A round robot vacuum cleaner, 2.1 kg at 0.3 m/s, needs a moving front that feels furniture. Radii are from its centre, bearings from straight ahead, heights from the floor.

- It covers the front half and moves back 3 mm.
- Behind it: a wall at radius 140, with flat-faced sensor bays, 25.6 mm wide, out to 145.5. At heights 21 to 23 the wall has a ledge out to 145, notched to clear the bumper's screw bosses. Above: a step at height 72.8, and from radius 127.3 inward a crown up to 76.
- The rear body begins at the sides. Its edge slants: it is 3 mm behind the centre line at 139 mm out, and 6.4 mm at 148.
- A dark window is bonded in: heights 31.7 to 41.8 at the wall's inside and 31.6 to 41.9 at its outside, 134 degrees of arc.
- Two levers are pushed at 83 mm either side, 119.5 ahead, height 49.6.
- A lens with a 9 mm stem sits on top, 137.5 ahead.
- Retaining strips are screwed on from below at height 20.7: radius 149, bearings 13.5, 50 and 86.5 either side.
- Outermost radius 155. Visible, glossy.
- 200,000 a year.

ABS suits a glossy shell that takes knocks all day. The wall is 2.5 mm thick with its outside at radius 151.5. Its inside, at 149, is 3.5 mm from the middle of the front sensor bay but only 2.95 mm from that bay's corners, so it just touches them at the end of the travel.

At the top a round shoulder of 8 mm leads into a flange that covers the step and ends at radius 131. That leaves 3.7 mm to the crown. The flange also stiffens the wall, which the window cuts through over 134 degrees. The ends stop short of the rear body by the travel and at least 0.8 mm more.

Two ribs hang from the shoulder and push the levers. They are 0.9 mm thick at the lower end, and their draft makes them 1.4 mm at the shoulder. That is just within the usual limit of 0.6 of the wall, which is 1.5 mm. Ribs of 1.2 mm would grow to 1.7 mm, 0.7 of the wall, and a faint sink mark could show in the gloss.

The screw bosses are the costly point. They stand at the foot, half in the wall, so the core can't draw past them and the mould needs six lifters. Bosses that ran up to the shoulder would avoid that, but four of them would cross the window. They end at a height of 27.5 mm, below it. The window's opening needs a slide as well, which draws forward.

The part in OpenSCAD (millimetres):

```openscad
// Bumper.

$fn = 96;
ROUND_FN = 360;  // for the large radii
eps = 0.01;

DRAFT = 0.6;
PILOT_S = 1.75;
STEP = 72.8;
TOP = 76;
LEDGE_R = 145;
SHOULDER = 8;
NOTCH = [139, -3];  // where the rear half steps in for the bumper
NOTCH_SLOPE = 0.38;
BUMPER_R = 151.5;
STRIP_SCREW_R = 149;
STRIP_SCREWS = [13.5, 50, 86.5];
BUMPER_T = 2.5;
STRIP_Z = [18, 20.7];
BUMPER_TRAVEL = 3;
BUMPER_BOSS_Z = 27.5;
FLANGE_R = 131;
WINDOW_Z = [32, 41.5];
WINDOW_ARC = 134;
// the mould parts across the bumper's ends, from this land at the foot to the inner edge at the shoulder
END_LAND = 0.5;
END_LEAN = 3.1;
LEVER_Z = 49.6;
PUSH_AT = [83, 119.5];
RECEIVER_Y = 137.5;

foot = STRIP_Z[1];

function slope(angle) = tan(angle);

// The point at radius r, so many degrees to the right of straight ahead.
function bearing(r, angle) = [r * sin(angle), r * cos(angle)];

function reversed(points) = [for (k = [len(points) - 1 : -1 : 0]) points[k]];

// The arc of radius r that rounds the corner at b, counterclockwise on the way from a to c.
function rounded(a, b, c, r, steps = 16) =
    let (
        back = (a - b) / norm(a - b),
        on = (c - b) / norm(c - b),
        half = acos(back * on) / 2,
        middle = b + (back + on) / norm(back + on) * r / sin(half),
        start = b + back * r / tan(half) - middle,
        from = atan2(start[1], start[0])
    )
    [for (k = [0 : steps])
        let (t = from + (180 - 2 * half) * k / steps)
        middle + r * [cos(t), sin(t)]];

// The convex sketch, true to size at z0, extruded to z1 with its sides leaning in by the draft.
module prism(z0, z1, draft = DRAFT) {
    hull() {
        translate([0, 0, z0])
            linear_extrude(eps) children();
        translate([0, 0, z1 - eps])
            linear_extrude(eps)
                offset(delta = -(z1 - z0) * slope(draft)) children();
    }
}

// A round boss, d across at z0, that narrows toward z1.
module post(at, d, z0, z1, draft = DRAFT) {
    translate([at[0], at[1], z0])
        cylinder(h = z1 - z0, r1 = d / 2, r2 = d / 2 - (z1 - z0) * slope(draft));
}

module hole(at, d, z0, z1) {
    translate([at[0], at[1], z0])
        cylinder(h = z1 - z0, d = d);
}

// A hole for a thread-forming screw, chamfered at its mouth.
module pilot(at, d, z0, z1) {
    hole(at, d, z0 - eps, z1);
    translate([at[0], at[1], z0 - eps])
        cylinder(h = 0.3 + eps, r1 = d / 2 + 0.3 + eps, r2 = d / 2);
}

// A profile of (radius, z) revolved about an upright axis; a part turn lies evenly about +y.
module turned(arc = 360) {
    rotate([0, 0, 90 - arc / 2])
        rotate_extrude(angle = arc, $fn = ROUND_FN) children();
}

module both() {
    children();
    mirror([1, 0, 0]) children();
}

// All that lies behind the step where the bumper ends.
module rear_half(ahead = 0) {
    function edge(x) = NOTCH[1] - NOTCH_SLOPE * (x - NOTCH[0]) + ahead;
    polygon([
        [118, edge(118)], [170, edge(170)], [170, -170],
        [-170, -170], [-170, edge(170)], [-118, edge(118)]
    ]);
}

// The window's opening, which widens outward.
module bumper_window(far) {
    flare = (far - LEDGE_R) * slope(4);
    turned(WINDOW_ARC)
        polygon([
            [LEDGE_R, WINDOW_Z[0]], [far, WINDOW_Z[0] - flare],
            [far, WINDOW_Z[1] + flare], [LEDGE_R, WINDOW_Z[1]]
        ]);
}

module ahead_of_step(more = 0, draft = -DRAFT) {
    prism(STRIP_Z[0] - 1, TOP + 1, draft)
        rear_half(BUMPER_TRAVEL + 0.8 + more);
}

// It crosses the bumper's wall from the outside at the foot to the inside at the shoulder;
// inside it, each end is set back and has its draft the other way.
module end_cone() {
    post([0, 0], 2 * (BUMPER_R - END_LAND + eps * slope(END_LEAN)),
         foot - eps, TOP - SHOULDER, END_LEAN, $fn = ROUND_FN);
}

// Up the wall, round the shoulder and in along the flange, which rises a little.
function bumper_profile(inset) =
    let (
        top = TOP - 0.1 - inset,
        r = BUMPER_R - inset,
        start = [r, foot],
        corner = [r - (top - foot) * slope(DRAFT), top - (BUMPER_R - FLANGE_R) * slope(2)],
        end = [FLANGE_R, top]
    )
    concat([start], rounded(start, corner, end, SHOULDER - inset), [end]);

module bumper_form(inset) {
    turned()
        polygon(concat([[0, foot]], bumper_profile(inset), [[0, TOP - 0.1 - inset]]));
}

module bumper_wall() {
    turned(200)
        polygon(concat(bumper_profile(0), reversed(bumper_profile(BUMPER_T))));
}

module bumper() {
    difference() {
        union() {
            difference() {
                bumper_wall();
                ahead_of_step();
                intersection() {
                    ahead_of_step(1.2, DRAFT);
                    end_cone();
                }
                bumper_window(160);
            }
            both()
                for (a = STRIP_SCREWS)
                    post(bearing(STRIP_SCREW_R, a), 4.5, foot, BUMPER_BOSS_Z, -DRAFT);
            // ribs that push the levers; with their draft, they stay under 0.6 of the wall at the shoulder
            intersection() {
                both()
                    prism(LEVER_Z - 3, TOP, -DRAFT)
                        translate([PUSH_AT[0] - 0.45, PUSH_AT[1]])
                            square([0.9, 8]);
                bumper_form(BUMPER_T / 2);
            }
        }
        both()
            for (a = STRIP_SCREWS)
                pilot(bearing(STRIP_SCREW_R, a), PILOT_S, foot, BUMPER_BOSS_Z - 0.8);
        hole([0, RECEIVER_Y], 9, STEP, TOP + 1);
    }
}

bumper();
```
